Needed: 2,400 a year of the carrier that holds a one-litre bottle in a swinging centrifuge rotor. Sizes in mm, from its pivot line, which lies 158 from the rotor's axis.
- Bottle: 97 across, 167 tall, heel R16, 1.3 kg filled; to pass the arms it narrows from 145 above its base to a cap of 70 at most; its base must swing out to 228 or more from the rotor's axis.
- It hangs on two fixed 31.9 journals, whose ends face each other 108 apart. They run straight for 11, then thicken. Flat cheeks stand 66 either side of the middle.
- It is lowered from above by hand, without looking, and swings 90°.
- The shell around it stays 114 from the pivot line.
- Two arms close in on its mouth end: the gap is 130 at 26 above the pivot and 109 at 44 above.
- At 4,200 rpm each journal takes 48 kN, and liquid presses with 5 MPa on the floor.
- Detergent, ethanol, steam at 121 °C.

Its own mass adds to the pull, so the bucket is 7075-T6, forged as a cup, aged, turned and milled. The bore is 98 mm by 140 mm deep and puts the bottle's base at 254 mm radius. The 4.5 mm wall sees 5 × 49 / 4.5 = 54 MPa of hoop stress.

The 107 mm body passes between the journals at any twist. Above it, two pockets open about 40 mm wide and narrow to half-round 32 mm seats, so the journals turn a roughly aligned bucket true. The seats are 14 mm deep with R4 roots. Only 2 mm of wall remains behind them at the thinnest place, so a thick band, 124 mm across with flat bosses at 130 mm, carries the load round.

The rim is bevelled to 106 mm to pass the arms. The floor is 12 mm at its middle; its coned, rounded underside stays within 111.5 mm of the pivot.

CAD program (build123d, mm):

```python
"""Bucket."""

from math import acos, atan2, cos, hypot, sin
from build123d import *

R_MIN, R_MAX = 114, 254  # mouth and floor of a swung-out bucket
PIVOT_R = 158
CHEEK = 66  # from the bucket's middle to the flat cheeks beside it
BAND_D, MOUTH_D, BEVEL_H, BAND_DOWN, LEAD_D = 124, 106, 17, 14, 103
MOUTH, FLOOR = PIVOT_R - R_MIN, R_MAX - PIVOT_R
BORE, LEAD_H, FLOOR_ROUND = 98, 5, 16
BODY_D, BODY_DOWN, WAIST_ROUND = 107, 44, 30  # the body passes between the journals at any twist
FLOOR_T, FOOT_D, BASE_RISE, BASE_ROUND = 12, 44, 8, 14  # the base is coned to clear the shell
BOSS_Y, BOSS_W, BOSS_ROUND, BLANK_D = CHEEK - 1, 34, 16, 135  # a flat boss round each seat, within the turned blank
SEAT_D, POCKET_Y, POCKET_DOWN, POCKET_ROUND = 32, 51, 12, 4  # seats, greased in use
FLARE_Y, FLARE_TOP, FLARE_W, FLARE_DOWN = BODY_D / 2 + 0.2, 30, 58, 56  # the way in from below


def corner(sketch, x, y):
    """The sketch's corner at x, y."""
    return sketch.vertices().sort_by_distance((x, y, 0))[0]


def bucket_side():
    """Radius and height of the turned blank's corners, from the foot to the rim; the bevel and the taper run on over the bosses."""
    base, past = -FLOOR - FLOOR_T, BLANK_D - BAND_D
    return [(FOOT_D / 2, base), (BODY_D / 2, base + BASE_RISE), (BODY_D / 2, -BODY_DOWN),
            (BLANK_D / 2, past * (BODY_DOWN - BAND_DOWN) / (BAND_D - BODY_D) - BAND_DOWN),
            (BLANK_D / 2, MOUTH - BEVEL_H - past * BEVEL_H / (BAND_D - MOUTH_D)), (MOUTH_D / 2, MOUTH)]


def boss_foot():
    """Where a boss's flank runs into the round band."""
    turn = atan2(BOSS_Y, BOSS_W / 2) - acos(BAND_D / 2 / hypot(BOSS_W / 2, BOSS_Y))
    return BAND_D / 2 * cos(turn), BAND_D / 2 * sin(turn)


def band_outline():
    """The round band with its two bosses."""
    x, y = boss_foot()
    with BuildSketch() as band:
        with BuildLine():
            for k in (1, -1):
                RadiusArc((k * x, -k * y), (k * x, k * y), -BAND_D / 2)
                FilletPolyline((x, k * y), (BOSS_W / 2, k * BOSS_Y), (-BOSS_W / 2, k * BOSS_Y), (-x, k * y), radius=BOSS_ROUND)
        make_face()
    return band.sketch


side, band = bucket_side(), band_outline()
with BuildPart() as bucket:
    with BuildSketch(Plane.XZ) as wall:
        Polygon((0, -FLOOR - FLOOR_T), *side, (LEAD_D / 2, MOUTH), (BORE / 2, MOUTH - LEAD_H), (BORE / 2, -FLOOR), (0, -FLOOR), align=None)
        for place, radius in ((side[1], BASE_ROUND), (side[2], WAIST_ROUND), ((BORE / 2, -FLOOR), FLOOR_ROUND)):
            fillet(corner(wall, *place), radius)
    revolve(axis=Axis.Z)
    extrude(band, amount=R_MAX, both=True, mode=Mode.INTERSECT)
    with BuildSketch(Plane.XZ.offset(POCKET_Y), mode=Mode.PRIVATE) as seat, Locations((0, -POCKET_DOWN / 2)):
        SlotCenterToCenter(POCKET_DOWN, SEAT_D, rotation=90)
    with BuildSketch(Plane.XZ.offset(FLARE_Y), mode=Mode.PRIVATE) as flare:  # finds the journal
        Polygon((FLARE_TOP / 2, 0), (-FLARE_TOP / 2, 0), (-FLARE_W / 2, -FLARE_DOWN), (FLARE_W / 2, -FLARE_DOWN), align=None)
    for outline in (seat, flare):
        pocket = extrude(outline.sketch, amount=CHEEK - POCKET_Y, mode=Mode.PRIVATE)
        pocket = pocket.fillet(POCKET_ROUND, pocket.faces().sort_by(Axis.Y)[-1].edges())
        add([pocket, pocket.mirror(Plane.XZ)], mode=Mode.SUBTRACT)

result = bucket.part
```
